Light from five white LEDs leaves a drone's left side wall through slots. This piece closes the slots and spreads the light evenly. Positions in mm: y rearward, h above the deck.

1. The wall is 1.4 mm thick and leans in 14 degrees. Its outer face is 19.3 mm from the centre plane at y = -73.7, h = 28.5, and closes in by 3 mm per 100 mm rearward.
2. The slots are 2.8 mm wide with round ends, and lean 26 degrees rearward at the top. Their axes cross h = 28.5 at y = -95.3, then every 10.8 mm. Each reaches 4.8 mm up its axis from there. Front to rear they are 14, 14, 8.5, 8.5 and 8.5 mm long.
3. Two posts stand inward from the wall at y = -89.9 and -57.5, h = 28.5, each 4.7 mm across at the wall.
4. The outside should be flush and keep out splashes.
5. 3,000 a year.

Opal polycarbonate scatters the LEDs' light, so each slot glows along its length, and it stands knocks outdoors. Five separate inserts would be fiddly to fit, so one moulding carries five ribs on a common flange.

The ribs are 0.4 mm smaller than the slots in length and width, which lets them slip in. They end flush with the wall's outer face and follow its lean.

The flange lies flat on the wall's inner face. It is 58 x 17 mm and 1.2 mm thick, and overlaps the slots by at least 1.8 mm, except beside the two post holes, where 0.9 mm is left. That gives a continuous band for clear epoxy, which fixes the lens and seals the slots.

Two 5 mm holes pass over the posts with about 0.15 mm to spare on each side, so the posts locate the lens while the glue sets.

The model, in build123d:

```python
"""Left lens. Five ribs fill the panel's slots. Their flange slips over the light board's posts, and is bonded to the panel with clear epoxy."""

from math import radians, tan
from build123d import *

MOULDED_PLAY = 0.3
ROOF_H, ROOF_W, ROOF_FALL = 43.4, 26.6, 7
FLANK_LEAN = 14
WALL = 1.4
LIGHT_Y, LIGHT_H, LIGHT_PITCH, LIGHT_RAKE, LIGHT_W = -73.7, 28.5, 10.8, 26, 2.8
LIGHT_LENGTHS = (14, 14, 8.5, 8.5, 8.5)
LIGHT_SCREWS = 3 * LIGHT_PITCH
LENS_FLANGE = (58, 17, 1.2)
BOSS_D = 4.4


def roof(y):
    return ROOF_H - y * tan(radians(ROOF_FALL))


def flank_x(y, h):
    return ROOF_W / 2 + (roof(y) - h) * tan(radians(FLANK_LEAN))


def on_flank(y, h, inset=0, side=1):
    """The leaning side wall, with z pointing out and y up."""
    lean = tan(radians(FLANK_LEAN))
    taper = lean * tan(radians(ROOF_FALL))
    return Plane((side * flank_x(y, h), y, h), x_dir=(-taper, side, 0), z_dir=(side, taper, lean)).offset(-inset)


LIGHT_PLACES = [(k - (len(LIGHT_LENGTHS) - 1) / 2) * LIGHT_PITCH for k in range(len(LIGHT_LENGTHS))]
LIGHT_BOSSES = [LIGHT_Y + k * LIGHT_SCREWS / 2 for k in (-1, 1)]


def light_slots(play=0.0):
    """In the side view."""
    with BuildSketch() as slots:
        for x, length in zip(LIGHT_PLACES, LIGHT_LENGTHS):
            with Locations(Location((LIGHT_Y + x, LIGHT_H), 90 - LIGHT_RAKE) * Pos(4.8 - length / 2, 0)):
                SlotOverall(length - play, LIGHT_W - play)
    return slots.sketch


with BuildPart() as ribs:
    with BuildSketch(Plane.YZ):
        add(light_slots(0.4))
    extrude(amount=30)
    split(bisect_by=on_flank(0, 0), keep=Keep.BOTTOM)
with BuildPart() as lens:
    with BuildSketch(Plane.YZ):
        with Locations((LIGHT_Y - 1, LIGHT_H - 1.7)):
            RectangleRounded(*LENS_FLANGE[:2], 2)
        with Locations([(y, LIGHT_H) for y in LIGHT_BOSSES]):
            Circle(BOSS_D / 2 + MOULDED_PLAY, mode=Mode.SUBTRACT)
    extrude(amount=30)
    split(bisect_by=on_flank(0, 0, WALL), keep=Keep.BOTTOM)
    add(ribs.part)
    split(bisect_by=on_flank(0, 0, WALL + LENS_FLANGE[2]))

result = lens.part
```
